- The sprung plate from which a drone's stabilised camera hangs.
- Datum: camera's yaw axis; y toward the aircraft's tail.
- Above: four soft damper balls with M3 threads at x = ±44, y = -12 and 39.
- Below: yaw motor, 35 mm across, four M2.5 threads on a 20 mm circle at 45 degrees to x. Its leads come up through its hollow middle.
- On top: a wiring box, 66 x 22 mm, centred at y = -8, with M3 threads at x = ±26. A recess in its underside, 8 mm deep over x = ±13 and y = -16 to 3 and open to the tail, clears the motor's screw heads and leads.
- Under the plate a finger turns with the camera at radius 18.5 to 23, 10 mm wide, its top 0.6 mm below the plate, and points to the tail at rest. Something must stop it a little past 150 degrees each way.
- Load: 0.55 kg, and 0.2 N m from the motor.
- 100 a year.

All the neighbours bolt on flat, so a routed sheet is enough, with no tooling. Phenolic laminate, 2 mm thick, also insulates under the wiring box.

The load is light. Each damper takes 0.55 x 9.81 / 4 = 1.35 N. The rear two sit 16 mm out on strips of 16 x 2 mm, which gives 2 MPa. The plate is therefore cut down to what its screws need: broad ends at the dampers, narrower sides, and an open rear middle.

A 13 mm hole passes the motor's leads. In front, a tab carries an M3 screw at y = -22.5, whose head hangs in the finger's path. Head and finger together are 7.75 mm from centre to centre when they touch, about 20 degrees at that radius, so the camera stops near 160 degrees each way. A bent screw is cheap to replace.

CAD program (build123d, mm):

```python
"""Lower damper plate. Here y counts from the aircraft's middle, so the yaw axis stands at y = GIMBAL_Y; the underside is z = 0."""

from math import cos, radians, sin
from build123d import *

CLEAR = {2.5: 2.9, 3: 3.4, 4: 4.5, 5: 5.5}
GIMBAL_Y = -145
DAMPERS = [(x, y) for x in (-44, 44) for y in (-157, -106)]
DAMPER_PLATE_T = 2
GIMBAL_PCD = 20
GIMBAL_SCREWS = [(GIMBAL_PCD / 2 * cos(radians(a)), GIMBAL_PCD / 2 * sin(radians(a))) for a in range(45, 360, 90)]
YAW_STOP = (0, GIMBAL_Y - 22.5)
STOP_TAB = 5
WIRING_BOX = ((0, -153), (66, 22, 15), 26)
Z = Vector(0, 0, 1)
CUT = Mode.SUBTRACT


def outline(points, plane=Plane.XY):
    """A closed outline; a third number rounds that corner."""
    with BuildSketch(plane) as sketch:
        Polygon(*[p[:2] for p in points], align=None)
        for p in points:
            if len(p) > 2:
                fillet(sketch.vertices().sort_by_distance((p[0], p[1], 0))[0], p[2])
    return sketch.sketch


def both_sides(half):
    """A half outline at +x and its mirror image."""
    return [*half, *((-p[0], *p[1:]) for p in reversed(half))]


def bosses(points, along, d, length, mode=Mode.ADD):
    add([Solid.make_cylinder(d / 2, length, Plane(p, z_dir=along)) for p in points], mode=mode)


def holes(points, along, d, depth):
    bosses(points, along, d, depth, CUT)


def lifted(points, z):
    return [(x, y, z) for x, y in points]


WIRING_BOX_SCREWS = [(s * WIRING_BOX[2], WIRING_BOX[0][1]) for s in (-1, 1)]
LOWER_DAMPER_HOLES = [(DAMPERS + WIRING_BOX_SCREWS + [YAW_STOP], CLEAR[3]), ([(x, GIMBAL_Y + y) for x, y in GIMBAL_SCREWS], CLEAR[2.5]), ([(0, GIMBAL_Y)], 13)]


def damper_plate(edge, table):
    with BuildPart() as plate:
        extrude(outline(both_sides(edge)), DAMPER_PLATE_T)
        for points, d in table:
            holes(lifted(points, 0), Z, d, DAMPER_PLATE_T)
    return plate.part


front = -166
tab = [(STOP_TAB, YAW_STOP[1] - STOP_TAB, 4), (2 * STOP_TAB, front, 4)]

result = damper_plate([*tab, (52, front, 8), (52, -150, 4), (42, -146, 5), (42, -118, 5), (52, -113, 4), (52, -98, 7), (36, -98, 5), (26, -122, 8)], LOWER_DAMPER_HOLES)
```
